The water hose of a cleaning robot leaves through the open tip of a boom. Anything that tugs on it must be stopped there, because the rotary joint at the other end must not be pulled. Two identical pieces close round the hose inside the tip; design that piece.

The boom is an aluminium tube, 36 mm high and 16 mm wide inside, with 2 mm walls that may be drilled. The hose is rubber, 13 mm outside, and its axis runs 6 mm below the tube's centre. It pulls with 30 N, in any direction as the robot turns. The pair must not slide out of the tube, and must open again for a new hose. Sun, water and dust; 400 pieces a year, with no money for a mould.

Two like halves need one shape and no left or right, and at 400 a year without a mould I sinter them from PA12 powder. Each is 35.7 mm high, 7.85 mm thick and 40 mm long, so the pair slides into the tube with 0.3 mm of play.

The hose channel is 13 mm across, 6 mm below centre. Three ribs, each 4 mm wide, narrow it to 12 mm and press 0.5 mm into the rubber all round. How well that holds 30 N is to be tested.

Two M4 screws stand 8 mm above centre, 10 and 30 mm from the tip, with 5 mm of nylon between their holes and the channel. The 5 mm holes pass the screw in one half and are to take a heat-set insert in the other. As drawn they are 0.6 mm too small for that, as the usual M4 insert needs 5.6 mm: the two holes in the insert's half must be drilled out to 5.6 mm before the inserts are set, which leaves 4.7 mm of nylon beside the channel there. The 7.3 mm head seats let the heads stand in holes in the boom's wall, so the screws that close the clamp also keep it from sliding out.

The model, in build123d:

```python
"""Boom insert. One of two like halves whose ribs grip the hose and take its pull off the rotary union.

x points up from the tube's centre, y from the joint between the halves to the tube's side wall, and z out of the tip, which is at z = 0.
"""

from build123d import *

Y = Vector(0, 1, 0)
Z = Vector(0, 0, 1)
UP = (Align.CENTER, Align.CENTER, Align.MIN)
BOOM_W = 20
BOOM_H = 40
BOOM_WALL = 2
HOSE_D = 13
HOSE_DROP = 6
INSERT_L, INSERT_PLAY, GRIP_SCREWS, GRIP_UP, GRIP_HEAD_D, GRIP_RIB = 40, 0.3, (10, 30), 8, 7.3, 0.5  # the hose clamp in the boom's tip


def spot(at, way=Z, side=None):
    """A place whose z runs along way, and whose x along side."""
    return Location(Plane(at, x_dir=side, z_dir=way))


def bore(at, way, d, depth):
    with Locations(spot(at, way)):
        Cylinder(d / 2, depth, align=UP, mode=Mode.SUBTRACT)


def block(x0, x1, y0, y1, z0, z1, mode=Mode.ADD):
    with Locations(((x0 + x1) / 2, (y0 + y1) / 2, (z0 + z1) / 2)):
        Box(abs(x1 - x0), abs(y1 - y0), abs(z1 - z0), mode=mode)


INSERT_SIDE, GRIP_SEAT = (BOOM_W - INSERT_PLAY) / 2 - BOOM_WALL, BOOM_W / 2 - 4

high = (BOOM_H - INSERT_PLAY) / 2 - BOOM_WALL
with BuildPart() as half:
    block(-high, high, 0, INSERT_SIDE, -INSERT_L, 0)
    chamfer([edge for edge in half.edges() if edge.center().Y > 0 and abs(edge.center().Z + INSERT_L / 2) > 1], 0.5)
    bore((-HOSE_DROP, 0, 0), -Z, HOSE_D - 2 * GRIP_RIB, INSERT_L)
    for k in range(4):  # the lands between three ribs
        bore((-HOSE_DROP, 0, -k * (INSERT_L + 4) / 4), -Z, HOSE_D, (INSERT_L + 4) / 4 - 4)
    for z in GRIP_SCREWS:  # drilled out to 5.6 mm for an M4 heat-set insert in one half, and passes the screw in the other
        bore((GRIP_UP, 0, -z), Y, 5, BOOM_W)
        bore((GRIP_UP, GRIP_SEAT, -z), Y, GRIP_HEAD_D, BOOM_W)

result = half.part
```
